The robot's eyebrow is a 3.5 mm elastic cord stretched across its face. A lever on a servo raises and lowers one part of it. The cord is to be glued to the lever and must move at least 10 mm up and down within 40° of swing each way.

Measure from the servo's axis and the front of the face. The servo carries a stock horn with one arm: 18 mm reach, 5.2 mm wide at the root and 3.4 mm at the tip, 1.5 mm thick, with a 6.8 mm hub. The arm's back is 1.7 mm in front of the face. An M2 screw with a head of 4 x 1.6 mm holds it from the front, and must stay reachable.

The cord pulls 2 N at most; a blocked servo gives 0.18 N m. The lever is in full view of the audience. Thirty a year, indoors.

The stock horn fits the spline but is short and thin to look at, so the lever is a cover that lengthens it. It reaches 24 mm. The cord sits 20.5 mm out, and at 40° moves 20.5 x sin 40° = 13 mm.

A pocket in the back takes the horn, 1.5 mm deep with 0.15 mm of play. The lever's back is then level with the horn's and keeps the same 1.7 mm from the face. Torque passes by the pocket's sides as well as by glue.

The body is 4 mm thick and tapers from 10 mm at the hub to 7 mm at the tip, where nearly 6 mm of solid plastic beyond the horn takes the cord. A 4.5 mm hole lets the screw's head sit on the horn, 0.9 mm below the front. A slot 2 mm wide runs from the hole toward the tip.

PLA is printed solid with the front down and the pocket upward. The front edge has a 0.5 mm chamfer.

The model, in CadQuery:

```python
"""Brow lever. z = 0 is its back, 1.7 mm in front of the face, and z points away from the face; x runs from the servo's axis to the tip."""

import math
import cadquery as cq

BROW_REACH = 24
ARM_HOLE = 4.5
HORN_HUB, HORN_T, HORN_REACH, HORN_ROOT, HORN_TIP = 6.8, 1.5, 18, 5.2, 3.4
HORN_PLAY = 0.15  # a side, in a printed pocket
LEVER_HUB, LEVER_TIP, LEVER_T = 10, 7, 4
LEVER_SLOT_W, LEVER_SLOT_TO = 2, 17


def horn(play=0):
    tip = HORN_REACH - HORN_TIP / 2
    root_r, tip_r = HORN_ROOT / 2 + play, HORN_TIP / 2 + play
    arm = (
        cq.Workplane("XY")
        .moveTo(0, -root_r)
        .lineTo(tip, -tip_r)
        .threePointArc((tip + tip_r, 0), (tip, tip_r))
        .lineTo(0, root_r)
        .close()
        .extrude(HORN_T)
    )
    hub = cq.Workplane("XY").circle(HORN_HUB / 2 + play).extrude(HORN_T)
    return arm.union(hub)


reach = BROW_REACH

tip = reach - LEVER_TIP / 2
lean = math.asin((LEVER_HUB - LEVER_TIP) / 2 / tip)
root = (LEVER_HUB / 2 * math.sin(lean), LEVER_HUB / 2 * math.cos(lean))
end = (tip + LEVER_TIP / 2 * math.sin(lean), LEVER_TIP / 2 * math.cos(lean))

part = (
    cq.Workplane("XY")
    .moveTo(*root)
    .lineTo(*end)
    .threePointArc((reach, 0), (end[0], -end[1]))
    .lineTo(root[0], -root[1])
    .threePointArc((-LEVER_HUB / 2, 0), root)
    .close()
    .extrude(LEVER_T)
    .faces(">Z")
    .edges()
    .chamfer(0.5)
)

# the horn's pocket, with its mouth chamfered
part = part.cut(horn(HORN_PLAY))
mouth = cq.selectors.BoxSelector(
    (-HORN_HUB / 2 - 0.5, -HORN_HUB / 2 - 0.5, -0.1),
    (HORN_REACH + 0.5, HORN_HUB / 2 + 0.5, 0.1),
    boundingbox=True,
)
part = part.edges(mouth).chamfer(0.3)

# the screw's head and the slot that shows beside it
screw = cq.Workplane("XY").circle(ARM_HOLE / 2).extrude(LEVER_T)
slot = (
    cq.Workplane("XY")
    .center(LEVER_SLOT_TO / 2, 0)
    .slot2D(LEVER_SLOT_TO, LEVER_SLOT_W)
    .extrude(LEVER_T)
)

result = part.cut(screw.union(slot))
```
